Plastic transfer wheels are changed by hand whenever a machine switches to another container size. This part clamps one wheel to its hub under a hand knob.

- The wheel's top face is the datum. Its centre hole is 25 mm, and the hub's spigot ends 1 mm below the face.
- The knob has a flat 24 mm face and an M10 stud 38 mm long. The hub's thread starts at the spigot's end and is 18 mm deep; at least 12 mm of stud must engage.
- The wheel's pockets begin 78 mm from the axis. Containers up to 100 mm high stand in them and must not be touched.
- Tightened by hand, about 5 N m.
- Product may drip on it, and it is wiped with detergent.
- Needed: 60 a year.

The knob's 24 mm face is smaller than the wheel's 25 mm hole. By itself it can't hold the wheel down, so the part's first job is to spread the clamp. Its base is 70 mm across and reaches well past the hole. At 5 N m an M10 stud pulls about 2.5 kN, which the ring under the base passes on at 0.8 MPa, gentle for plastic.

The base stays 43 mm clear of the pockets. Above 8 mm it slopes in to 31 mm at the top, a little wider than the knob's face, so drips run off. At 22 mm high it leaves 16 mm of stud below it, 15 of them in the thread.

It is turned from 303 bar in two chuckings, with an 11 mm clearance hole for the stud. Free-cutting stainless machines quickly and stands the wiping.

The part in OpenSCAD (millimetres):

```openscad
// Wheel cone.

$fn = 96;

CLEARANCE = 11;  // M10, ISO 273, medium
LEAD = 0.5;  // lead-in chamfer
HUB_D = 70;
HUB_NECK = 31;
CONE_H = 22;

rotate_extrude()
    polygon([
        [CLEARANCE / 2, 0],
        [HUB_D / 2 - LEAD, 0],
        [HUB_D / 2, LEAD],
        [HUB_D / 2, 8],
        [HUB_NECK / 2, CONE_H],
        [CLEARANCE / 2, CONE_H]
    ]);
```
